We need the floor panel of a wall-hung bathroom cabinet, 1,000 a year. It ties the two end panels together and carries the foot of a centre upright.

Datum: middle of the lower rear edge, at the wall. The ends' inner faces are 782 mm to either side. Each has 8 mm holes, 13 deep, 9 mm up and 51, 211 and 371 mm forward. The upright stands on the centre line with its foot 18 mm up; its foot has 8 mm holes, 29 deep, at the same three distances. The cabinet's front plane is at 422 mm, including a 1 mm edge strip on this panel. Drawer bumpers strike that edge 9 mm up. A rail 18 mm thick is glued on top along the rear edge.

A person leaning on the cabinet presses its lower rear edge on the wall with up to 2.2 kN, at worst within 100 mm of one end. The air is damp.

The panel is a tie and a bearing edge, so a plain board does the job. I make it from 18 mm plywood, 1,564 × 421 mm; the front strip brings the depth to 422.

If the whole 2.2 kN bears on 100 mm of rear edge, the pressure is 2,200 / (18 × 100) = 1.2 MPa, which plywood takes easily.

The joints are glued 8 × 40 dowels. The end edges get three holes each, 29 deep at mid-thickness. With the 13 mm holes opposite, that leaves 2 mm in all for glue at the dowel's ends. For the upright, three holes in the upper face are 13 deep, so 5 mm of board remains and nothing breaks through below.

A router cuts the outline and the face holes, and an edge borer drills the ends.

CAD program (OpenSCAD, mm):

```openscad
// Bottom.

$fn = 96;

WIDTH = 1600;
DEPTH = 440;
BOARD = 18;
BAND = 1;
CASE_D = DEPTH - BOARD;
INNER_W = WIDTH - 2 * BOARD;
DOWEL_D = 8;
FACE_DEEP = 13;
EDGE_DEEP = 29;
BOTTOM_DOWELS = [-371, -211, -51];
EPS = 0.01;

module face_holes() {
    for (y = BOTTOM_DOWELS)
        translate([0, y, BOARD - FACE_DEEP])
            cylinder(d = DOWEL_D, h = FACE_DEEP + EPS);
}

module edge_holes() {
    for (s = [-1, 1], y = BOTTOM_DOWELS)
        translate([s * INNER_W / 2, y, BOARD / 2])
            rotate([0, -s * 90, 0])
                translate([0, 0, -EPS])
                    cylinder(d = DOWEL_D, h = EDGE_DEEP + EPS);
}

difference() {
    translate([-INNER_W / 2, BAND - CASE_D, 0])
        cube([INNER_W, CASE_D - BAND, BOARD]);
    face_holes();
    edge_holes();
}
```
